- Base of an oil skimmer on a tank rim; it carries the gearmotor, a post and a discharge trough.
- Datum: x along the rim from the disk's shaft, y back from the rail's front face, z up from the rim.
- Rim: flat to y = 33; 5/16 in bolts at x = 246 and 322, y = 18.
- Gearmotor behind: seat at y = 3, shaft at z = 50.8, spigot 28 mm across, #8 screws at x = ±22, z = 34.8 and 94.8.
- Motor cover: #8-32 screws from behind at x = ±53, z = 27.8 and 111.8.
- Post: 4 mm sheet from x = 315.5, with a tab 6 mm deep and 42 mm high that enters the rail.
- Discharge trough: rests at x = 358.5, z = 42.5 at y = 0, falling 10° backward.
- A turning hub comes to y = −2.65.
- Worst load: 100 N down on the trough at y = −90.
- Oily, damp air. 1,500 a year, no dedicated tooling.

Everything here hangs from one flat rim, so I make one blank of it: 3 mm mild steel, laser cut and bent. A 32 × 42 mm angle runs along the rim. Its upright leg rises to 133 mm over a width of 120 mm as the motor's plate, with a 28.4 mm bore for the spigot.

The upright leg stops at the post. The flat leg runs on and turns up at x = 360 as a strap, whose top is cut at 10° to set the trough's fall. Where the upright leg ends, a slot 4.2 mm wide serves as bend relief and takes the post's tab.

The trough load twists the 32 mm wide tail with 100 N × 106 mm, which gives 3 × 10,600 / (32 × 3²) = 110 MPa in shear. Sheet of 2 mm would yield. The cover's screws get threads straight in the plate, nearly four turns in 3 mm.

The model, in FreeCAD:

```python
"""Rail."""

import math

import FreeCAD as App
import Part
from FreeCAD import Vector

NO8 = (4.17, 0.794, 8.2, 2.9)  # #8-32 UNC
NO8_CLEAR = 4.5
DISK_D = 609.6
MOUNT_Z = 254  # 10 in reach below the tank's rim
AXIS_Z = DISK_D / 2
AXIS_UP = AXIS_Z - MOUNT_Z
T, BEND_R, CORNER_R = 3, 3, 2
RAIL_W = 32
RAIL_H = 42
PLATE_W, PLATE_H, PLATE_R = 120, 133, 6  # the upright leg rises as the motor's plate
BOLT_D, BOLT_X, BOLT_Y, BOLT_PITCH = 8.7, 322, 18, 76  # for 5/16 in bolts
POST_X = 319.5
POST_T = 4
POST_TAB, SLOT_PLAY = 6, 0.2  # the post's tab is welded into the rail's bend relief and shuts it
STRAP_X, STRAP_H = 360, 42.5
FALL = 10  # slope of the discharge trough
SPIGOT_D = 28
SPIGOT_PLAY = 0.4
MOTOR_HOLES_X, MOTOR_LOW, MOTOR_HIGH = 44, -16, 44
BOX_UP = 19
EAR_X = 53
EAR_PITCH = 84
SLOPE = math.tan(math.radians(FALL))
BOLT_HOLES = [(BOLT_X, BOLT_Y), (BOLT_X - BOLT_PITCH, BOLT_Y)]
MOTOR_HOLES = [(s * MOTOR_HOLES_X / 2, y) for y in (MOTOR_LOW, MOTOR_HIGH) for s in (-1, 1)]
BOX_HOLES = [(i * EAR_X, BOX_UP + j * EAR_PITCH / 2) for i in (-1, 1) for j in (-1, 1)]


def angle(wide, high, along):
    """Section of sheet bent square, with its outer corner at the origin."""
    def point(a, z):
        return along * a + Vector(0, 0, z)

    r = BEND_R + T  # both bends share the centre (r, r)
    outer = r - r * math.sqrt(0.5)
    inner = r - BEND_R * math.sqrt(0.5)
    flat = Part.makePolygon([point(r, 0), point(wide, 0), point(wide, T), point(r, T)])
    upright = Part.makePolygon([point(T, r), point(T, high), point(0, high), point(0, r)])
    inner_bend = Part.Arc(point(r, T), point(inner, inner), point(T, r)).toShape()
    outer_bend = Part.Arc(point(0, r), point(outer, outer), point(r, 0)).toShape()
    return Part.Face(Part.Wire(flat.Edges + [inner_bend] + upright.Edges + [outer_bend]))


def foot_cuts():
    """The bolt holes and the bend relief in the rail's flat leg."""
    cuts = [Part.makeCylinder(BOLT_D / 2, T, Vector(x, y, 0)) for x, y in BOLT_HOLES]
    x = POST_X - (POST_T - SLOT_PLAY) / 2
    r = (POST_T + SLOT_PLAY) / 2
    start, end = Vector(x - r, POST_TAB, 0), Vector(x + r, POST_TAB, 0)
    sides = Part.makePolygon([end, Vector(x + r, -POST_TAB, 0), Vector(x - r, -POST_TAB, 0), start])
    tip = Part.Arc(start, Vector(x, POST_TAB + r, 0), end).toShape()
    slot = Part.Face(Part.Wire(sides.Edges + [tip]))
    cuts.append(slot.extrude(Vector(0, 0, T)))
    return cuts


def edge_at(shape, point):
    """The edge whose middle is nearest to the point."""
    return min(shape.Edges, key=lambda e: e.CenterOfMass.distanceToPoint(point))


def hole(x, z, d):
    """Hole through the upright leg, placed from the disk's axis."""
    return Part.makeCylinder(d / 2, T, Vector(x, 0, AXIS_UP + z), Vector(0, 1, 0))


section = angle(RAIL_W, RAIL_H, Vector(0, 1, 0)).translated(Vector(-PLATE_W / 2, 0, 0))
rail = section.extrude(Vector(PLATE_W / 2 + POST_X - POST_T, 0, 0))
plate = Part.makeBox(PLATE_W, T, PLATE_H - RAIL_H, Vector(-PLATE_W / 2, 0, RAIL_H))
rail = rail.fuse(plate).removeSplitter()
corners = [(-PLATE_W / 2, PLATE_H), (PLATE_W / 2, PLATE_H), (PLATE_W / 2, RAIL_H)]
rail = rail.makeFillet(PLATE_R, [edge_at(rail, Vector(x, T / 2, z)) for x, z in corners])

# the flat leg runs on and turns up as the strap
section = angle(STRAP_X - POST_X + POST_T, STRAP_H, Vector(-1, 0, 0)).translated(Vector(STRAP_X, 0, 0))
strap = section.extrude(Vector(0, RAIL_W, 0))
rail = rail.fuse(strap).removeSplitter()

x = STRAP_X - T
wedge = Part.Face(Part.makePolygon([
    Vector(x, 0, STRAP_H),
    Vector(x, RAIL_W, STRAP_H - RAIL_W * SLOPE),
    Vector(x, RAIL_W, STRAP_H),
    Vector(x, 0, STRAP_H),
])).extrude(Vector(T, 0, 0))
rail = rail.cut(wedge)  # its top sets the discharge trough's fall

holes = [hole(0, 0, SPIGOT_D + SPIGOT_PLAY)]
holes += [hole(x, z, NO8_CLEAR) for x, z in MOTOR_HOLES]
holes += [hole(x, z, NO8[0]) for x, z in BOX_HOLES]  # #8-32 for the box
rail = rail.cut(foot_cuts() + holes).removeSplitter()
rail = rail.makeFillet(CORNER_R, [edge_at(rail, Vector(-PLATE_W / 2, RAIL_W, T / 2))])

result = rail
Part.show(result)
```
